In a small four-armed camera drone this piece lies on the inner ends of four arms, each 3.5 mm thick, and closes the clamp round them from above. Measured from the craft's centre, eight M2 screws come up through the arms at (±12.75, ±12.75) and (±18.8, ±14.1) mm; each must find its thread here without a spanner, and the four inner ones run on upward through soft feet, 4.4 mm across, that carry the flight board. The board's USB socket, 8.9 mm wide, hangs down in front of this piece, on the centre line, with its near face 15.7 mm from the craft's centre. A knock of 60 N at a motor puts 2.8 N m into an arm at its outer screw, every gram counts because the craft must stay under 250 g, and we need 3,000 pieces a year.

The plate has to be stiff, light and able to hold threads. Carbon laminate gives the first two but holds an M2 thread badly, so I press a bought steel nut into each of the eight places. Its shank is 1.8 mm long, which settles the sheet at 2 mm: in 1.5 mm the shank would stand out and lift the plate off the arm. The holes are 3.0 mm for a 3.1 mm knurled shank, with a 0.3 mm lead-in on top, where the nut enters. Its flange, 4.4 mm across, is also the seat for the board's soft foot.

The outline is routed. It reaches out in four lobes over the arms, leaving about 2.2 mm of laminate round each outer hole, and draws in between them to save mass and, in front, to pass the USB socket with 2.2 mm to spare. A 13 mm square window, turned by 45 degrees, takes out the middle, where no screw pulls. More than 5 mm of plate remains all round it.

The part in build123d (millimetres):

```python
"""Middle plate."""

import math
from build123d import *

ARM_ANGLE = 37  # from the cross axis
PLATE_T = 2
CORNERS = [(1, 1), (-1, 1), (-1, -1), (1, -1)]  # rear left, rear right, front right, front left
LEAD_IN = 0.3  # chamfer of the plates' holes, on the side that a screw or nut comes from
PRESS_NUT_HOLE = 3
STACK = 25.5  # the 25.5 x 25.5 M2 pattern of flight boards and video units
CLAMP_R = 23.5  # an arm's outer clamp screw
MIDDLE_OUTLINE = [(6, -13.5, 3), (10.5, -16.6, 3), (15.5, -16.6, 2), (19.7, -19.3, 2.5), (23.8, -13.4, 3), (14, -5.5, 4),
                  (14, 5.5, 4), (23.8, 13.4, 3), (19.7, 19.3, 2.5), (15.5, 16.6, 2), (10.5, 16.6, 3), (6, 13.5, 3)]
MIDDLE_WINDOW = 13
WINDOW_R = 2.5


def polar(r, angle):
    return r * math.cos(math.radians(angle)), r * math.sin(math.radians(angle))


def four(x, y, middle=0):
    return [(sx * x, middle + sy * y) for sx, sy in CORNERS]


def mirrored(corners):
    return [(-x, y, r) for x, y, r in reversed(corners)]


def outline(corners):
    """A face through corners (x, y, radius)."""
    with BuildSketch() as sketch:
        with BuildLine():
            FilletPolyline([corner[:2] for corner in corners], radius=[corner[2] for corner in corners], close=True)
        make_face()
    face = sketch.sketch.face()
    return face if face.normal_at().Z > 0 else -face


def downward(places, z):
    """Places on the level z for what enters from above, here the press nuts."""
    return [Location((x, y, z)) for x, y in places]


STACK_HOLES = four(STACK / 2, STACK / 2)
CLAMP_HOLES = four(*polar(CLAMP_R, ARM_ANGLE))

with BuildPart() as plate:
    with BuildSketch():
        add(outline(MIDDLE_OUTLINE + mirrored(MIDDLE_OUTLINE)))
        RectangleRounded(MIDDLE_WINDOW, MIDDLE_WINDOW, WINDOW_R, rotation=45, mode=Mode.SUBTRACT)
    extrude(amount=PLATE_T)
    with Locations(downward(STACK_HOLES + CLAMP_HOLES, PLATE_T)):
        CounterSinkHole(PRESS_NUT_HOLE / 2, PRESS_NUT_HOLE / 2 + LEAD_IN, counter_sink_angle=90)

result = plate.part
```
